On the back of a sampler, a motor's 82 mm rotor pushes and pulls a 2.2 mm plastic cable, and a guide must take the cable over into its 3.2 mm sleeve. Measured sideways and up from the rotor's axis and out from the panel, the cable leaves the rotor's groove upwards at 40 sideways and 19 out, the rotor's rim runs from 13.5 to 26 out, and the panel has holes for M3 screws at 31 sideways, 37 up and at 45 sideways, 26 up. The sleeve comes with an M6 flangeless fitting and reacts up to 10 N, a 1.6 mm sample tube must also pass upwards uncut at 46 sideways and 30 out, drips of dilute acid are possible, and 300 machines a year need one each.

The cable rubs in this piece, so I choose acetal: it slides well, takes an M6 thread for 10 N and bears drips of dilute acid that are soon wiped off. Left on it, mineral acids attack it even when dilute. At 300 a year it is milled from a block, 30 x 35 x 28 mm.

The side towards the rotor is hollowed to 83.4 mm diameter, which clears the rim by 0.7 mm. So the block can reach in close to where the cable leaves the groove.

The port is in line with the cable. Its thread is 10 mm deep and its flat floor lies at 12 mm, where the fitting presses the sleeve's end. The hole below is 2.5 mm: the cable passes, the sleeve can't.

The sample tube gets a plain 3.2 mm hole, wide enough to thread it through without a joint. The 35 mm depth leaves 3.4 mm of wall behind that hole. Two M3 threads from the panel side end well short of the port.

The model, in FreeCAD:

```python
"""Cable guide. Holds the sleeve; the sample tube passes through it uncut.

x counts sideways (to the left, seen from behind) and z up from the rotor's axis; the panel's outer face is at y = 90.
"""

import FreeCAD as App
import Part
from FreeCAD import Vector

PITCH = {3: 0.5, 4: 0.7, 5: 0.8, 6: 1.0, 8: 1.25}
BACK = Vector(0, 1, 0)
FRONT = Vector(0, -1, 0)
UP = Vector(0, 0, 1)
REAR_Y = 90
GUIDE_PORT = (10, 12)
Z_RADIUS = 40
CABLE_PLANE = 109
SHROUD_BORE = 83.4
GUIDE_X, GUIDE_Z, GUIDE_Y, GUIDE_SCREWS = (22, 52), (18, 46), 125, [(31, 37), (45, 26)]
SAMPLE_AT = (46, 120)
SAMPLE_HOLE = 3.2
GUIDE_HOLE = 2.5


def block(xs, ys, zs):
    return Part.makeBox(abs(xs[1] - xs[0]), abs(ys[1] - ys[0]), abs(zs[1] - zs[0]),
                        Vector(min(xs), min(ys), min(zs)))


def bore(shape, point, way, d, depth):
    """Drills from point into a face that looks along way."""
    return shape.cut(Part.makeCylinder(d / 2, depth, point, way * -1))


def tapped(shape, point, way, d, depth):
    """A blind thread, drilled three pitches deeper."""
    shape = bore(shape, point, way, d, depth)
    return bore(shape, point, way, d - PITCH[d], depth + 3 * PITCH[d])


def port(shape, point, way, thread, depth, length):
    """An M6 flat-bottom port for the sleeve, with the cable's way through its floor."""
    shape = bore(shape, point, way, 6, thread)
    shape = bore(shape, point, way, 6 - PITCH[6], depth)
    return bore(shape, point, way, GUIDE_HOLE, length)


p = block(GUIDE_X, (REAR_Y, GUIDE_Y), GUIDE_Z)
p = bore(p, Vector(0, GUIDE_Y, 0), BACK, SHROUD_BORE, GUIDE_Y - REAR_Y)
for x, z in GUIDE_SCREWS:
    p = tapped(p, Vector(x, REAR_Y, z), FRONT, 3, 8)
p = port(p, Vector(Z_RADIUS, CABLE_PLANE, GUIDE_Z[1]), UP, *GUIDE_PORT, GUIDE_Z[1] - GUIDE_Z[0])
p = bore(p, Vector(*SAMPLE_AT, GUIDE_Z[1]), UP, SAMPLE_HOLE, GUIDE_Z[1] - GUIDE_Z[0])

result = p.removeSplitter()
Part.show(result)
```
